On each end of a rotor frame, two struts of 8 mm diameter are joined by a bar that carries the rotor shaft's bearing. Please design one bar for all eight places on the airship.

The datum is the shaft's axis at the bar's outer face. The struts' axes run 6 mm behind that face, pass 65.5 mm to each side at shaft level, and spread upward at 15 degrees. A 2.2 × 13 mm screw enters each strut there. The bearing's metal cup is 14 mm across and 12 mm deep.

Half the bars also hold a 23 × 12 mm servo, centred 32.5 mm to the left or the right at shaft level, with its long side across; its screws are 28 mm apart. Within 50 mm of the shaft, moving parts start 12.25 mm behind the outer face, except for the shaft itself and a 9 mm hub on the servo's output.

The shaft pulls with about 15 N, and the servo can stall at 0.3 N m. Its 36-tooth gear drives an 18-tooth pinion round the shaft, both of module 1. Light weight is vital. Forty a year.

Forty bars with angled sockets suit filament printing, and PETG is tough enough for screws and shocks. The bar is an open channel 24 mm high: a 1.2 mm floor on the outer face, with 1.2 mm walls along its edges, 8 mm deep. That puts the material where it resists bending.

The bar lies on its outer face to print. The strut sockets are then horizontal bores, so each has a teardrop roof and needs no support. They are 8.2 mm wide, for glue, and 28 mm long to hold the 15 degree lean. Blind bosses hide the screws' points.

An 18 mm boss around the 14.2 mm bore takes the bearing cup, and stops at 12 mm, short of the moving parts.

There is a servo window of 23.4 by 12.4 mm on both sides, so one print serves left and right. At stall the servo's gear takes 0.3 / 0.018 = 16.7 N at its teeth, 9 mm from the shaft's axis. The servo's screws are 18.5 and 46.5 mm from that axis, so the nearer one sees 16.7 × (46.5 - 9) / 28 = 22 N. A boss backs each screw hole.

The part in FreeCAD (millimetres):

```python
"""Crossbar. A channel between the struts, with the bearing's bore and a servo window on each side. Its outer face is x = 0."""

import FreeCAD as App
import Part
from FreeCAD import Vector
from math import cos, radians, sin, sqrt, tan

NODE_T = 12
RIB_H = 8
SKID_DROP = 222
V_ANGLE, V_ROOT = 15, 6  # each strut's lean, and how far to the side its line is at SKID_DROP below the shaft
STRUT_D = 8
CROSSBAR_SEAT, CROSSBAR_H = SKID_DROP / cos(radians(V_ANGLE)), 24
CROSSBAR_SOCKETS = [(CROSSBAR_SEAT, 28)]
SOCKET_ROOF = 0.6
CROSSBAR_WALL = 1.2
GLUE_PLAY = 0.2
PRINTED_PILOT_D = 1.9
NODE_SCREW_L, SCREW_BOSS_D = 13, 5.5  # a blind boss hides each screw's point
CUP_D = 14
MODULE = 1
PINION_TEETH = 18
GEAR_TEETH = 36
SERVO_Y = MODULE * (PINION_TEETH + GEAR_TEETH) / 2
SERVO_L = 23
SERVO_W = 12
SERVO_NOSE = 6
SERVO_HOLES = 28
SERVO_MID = SERVO_L / 2 - SERVO_NOSE


def disc(d, x0, x1, at=(0, 0)):
    """A round feature along X."""
    return Part.makeCylinder(d / 2, x1 - x0, Vector(x0, *at), Vector(1, 0, 0))


def block(width, height, x0, x1, at=(0, 0)):
    """A rectangular feature along X, centred on a point in Y and Z."""
    return Part.makeBox(x1 - x0, width, height, Vector(x0, at[0] - width / 2, at[1] - height / 2))


def on_strut(s, side=1):
    """Y and Z of the point s along a strut's line."""
    return side * (V_ROOT + s * sin(radians(V_ANGLE))), s * cos(radians(V_ANGLE)) - SKID_DROP


def strut_line(x, s, side):
    """A place on a strut's line, with Z along it."""
    return App.Placement(Vector(x, *on_strut(s, side)), App.Rotation(Vector(1, 0, 0), -side * V_ANGLE))


def strut_sockets(node, sockets, floor):
    """The node with bosses for both struts, and with their bores and screw holes."""
    bosses = []
    for side in (1, -1):
        for s, length in sockets:
            boss = block(NODE_T - 1, length, 0, NODE_T)
            top = [e for e in boss.Edges if e.BoundBox.XMin > NODE_T - 0.01 and abs(e.Length - length) < 0.01]
            boss = boss.makeFillet(4, top)
            boss.Placement = strut_line(0, s, side)
            bosses += [boss, disc(SCREW_BOSS_D, 0, NODE_SCREW_L + 1.6, on_strut(s, side))]
    node = node.multiFuse(bosses).removeSplitter()

    r = (STRUT_D + GLUE_PLAY) / 2
    eaves, ridge = r / sqrt(2), r + SOCKET_ROOF
    arc = Part.Arc(Vector(eaves, eaves, 0), Vector(-r, 0, 0), Vector(eaves, -eaves, 0)).toShape()
    roof = Part.makePolygon([
        Vector(eaves, -eaves, 0),
        Vector(ridge, ridge - 2 * eaves, 0),
        Vector(ridge, 2 * eaves - ridge, 0),
        Vector(eaves, eaves, 0),
    ])
    teardrop = Part.Face(Part.Wire([arc] + roof.Edges))
    for side in (1, -1):
        bore = teardrop.extrude(Vector(0, 0, SKID_DROP))  # a teardrop, since it is printed lying
        bore.Placement = strut_line(NODE_T / 2, floor, side)
        node = node.cut(bore)
        for s, _ in sockets:
            node = node.cut(disc(PRINTED_PILOT_D, 0, NODE_SCREW_L + 0.6, on_strut(s, side)))
    return node


y = on_strut(CROSSBAR_SEAT)[0]
lean = CROSSBAR_H / 2 * tan(radians(V_ANGLE))
windows = [(side * (SERVO_Y + SERVO_MID), 0) for side in (1, -1)]
servo_holes = [(wy + side * SERVO_HOLES / 2, 0) for wy, _ in windows for side in (1, -1)]

outline = Part.makePolygon([
    Vector(0, lean - y, -CROSSBAR_H / 2),
    Vector(0, y - lean, -CROSSBAR_H / 2),
    Vector(0, y + lean, CROSSBAR_H / 2),
    Vector(0, -y - lean, CROSSBAR_H / 2),
    Vector(0, lean - y, -CROSSBAR_H / 2),
])
bar = Part.Face(outline).extrude(Vector(RIB_H, 0, 0))

channel = block(2 * y - NODE_T, CROSSBAR_H - 2 * CROSSBAR_WALL, CROSSBAR_WALL, CROSSBAR_WALL + RIB_H)
for at in servo_holes:
    channel = channel.cut(disc(SCREW_BOSS_D, 0, NODE_T, at))
bar = bar.cut(channel)

bar = bar.fuse(disc(CUP_D + 4, 0, NODE_T)).removeSplitter()
bar = strut_sockets(bar, CROSSBAR_SOCKETS, CROSSBAR_SEAT / 2)

bar = bar.cut(disc(CUP_D + GLUE_PLAY, 0, NODE_T))
for at in windows:
    bar = bar.cut(block(SERVO_L + 0.4, SERVO_W + 0.4, 0, NODE_T, at))
for at in servo_holes:
    bar = bar.cut(disc(PRINTED_PILOT_D, 0, NODE_T, at))

result = bar.removeSplitter()
Part.show(result)
```
